A relay's test button is pushed to work the contacts by hand, and turned to lock them on. The stem carries push and turn from the button down to a steel reed. Depths count from the button's underside at rest.

- Button: 1.7 thick, with a through hole 2.0 across and 1.4 over two flats. The joint is permanent, made after the stem has come up from below.
- Cover: bore 2.2 from 5.4 to 8.7 deep. From below, a slot 1.4 wide and 3.0 in radius runs up beside it, to 6.2 deep; it points away from the axis parallel to the flats of the button's hole at rest. A quarter turn is open only below 8.1, and at its end a notch of the same width rises to 7.8.
- Stroke 2.0. A spring lifts the button with up to 4.9 N.
- Reed: first met 18.9 deep. Its contact side must stay 1.0 behind the axis at any angle. A rib backs the stem in front.
- V-0; 1,000,000 a year.

The button may turn only when it is pushed home, so the stem needs a key that reads the cover's slot. The key is 1.2 wide, reaches 2.2 from the axis, and has its top 6.2 deep. At full stroke the top is at 8.2, just under the 8.1 edge, and can turn. Let go, it rises 0.4 into the notch. It is 1.5 high, so the spring's 4.9 N shears it at under 3 MPa.

The shaft is round, 2.0 in diameter, and so presents the same side to the reed at every angle. It ends 18.9 deep, with a 0.3 radius to start on the reed's slope. The rib takes the side load, so a slim plastic shaft is enough.

The upper end has flats 1.4 apart, which carry the turn. It passes through the button and is heat staked to a dimpled boss, 2.4 across and 0.5 high. PA6-GF30 V0 is stiff, slides well and stakes cleanly; shaft and key are one moulding.

The part in build123d (millimetres):

```python
"""Button stem."""

from build123d import *

TOP = 41.0
LEVER_H = 1.7
BOSS_D = 2.4
BOSS_H = 0.5
STEM_D = 2.0
STEM_FLATS = 1.4
FINGER_Z = 22.1
KEY_Z = 34.8
KEY_W = 1.2
KEY_R = 2.2


def level(z):
    return Plane.XY.offset(z)


def side(y):
    """The x-z plane at y; it extrudes toward -y."""
    return Plane.XZ.offset(-y)


def outline(plane, corners):
    with BuildSketch(plane) as sketch:
        Polygon(*[c[:2] for c in corners], align=None)
        for u, v, r in (c for c in corners if len(c) == 3 and c[2]):
            fillet(sketch.vertices().sort_by_distance((u, v, 0))[0], r)
    return sketch.sketch


def rect(plane, u0, u1, v0, v1, r=0):
    return outline(plane, [(u0, v0, r), (u1, v0, r), (u1, v1, r), (u0, v1, r)])


def centred(plane, w, h, r=0, at=(0, 0)):
    return rect(plane, at[0] - w / 2, at[0] + w / 2, at[1] - h / 2, at[1] + h / 2, r)


def discs(plane, d, *centres):
    with BuildSketch(plane) as sketch:
        with Locations(*centres or [(0, 0)]):
            Circle(d / 2)
    return sketch.sketch


def stem_end():
    return discs(level(0), STEM_D) & centred(level(0), STEM_FLATS, 2 * STEM_D)


staked = True

# It comes from inside the cover, and its end is heat staked into the button's dimpled boss
top = LEVER_H + BOSS_H
with BuildPart() as boss:
    revolve(outline(side(0), [(0, LEVER_H), (BOSS_D / 2, LEVER_H), (BOSS_D / 2, top, 0.25), (0.7, top), (0.5, top - 0.2), (0, top - 0.2)]), Axis.Z)
with BuildPart() as stem:
    revolve(outline(side(0), [(0, 0), (0, FINGER_Z - TOP), (STEM_D / 2, FINGER_Z - TOP, 0.3), (STEM_D / 2, 0)]), Axis.Z)
    extrude(rect(level(KEY_Z - TOP), -KEY_W / 2, KEY_W / 2, 0, KEY_R), -1.5)
    extrude(stem_end(), LEVER_H + (0 if staked else boss.part.volume / stem_end().area))
    if staked:
        add(boss.part)

result = stem.part
```
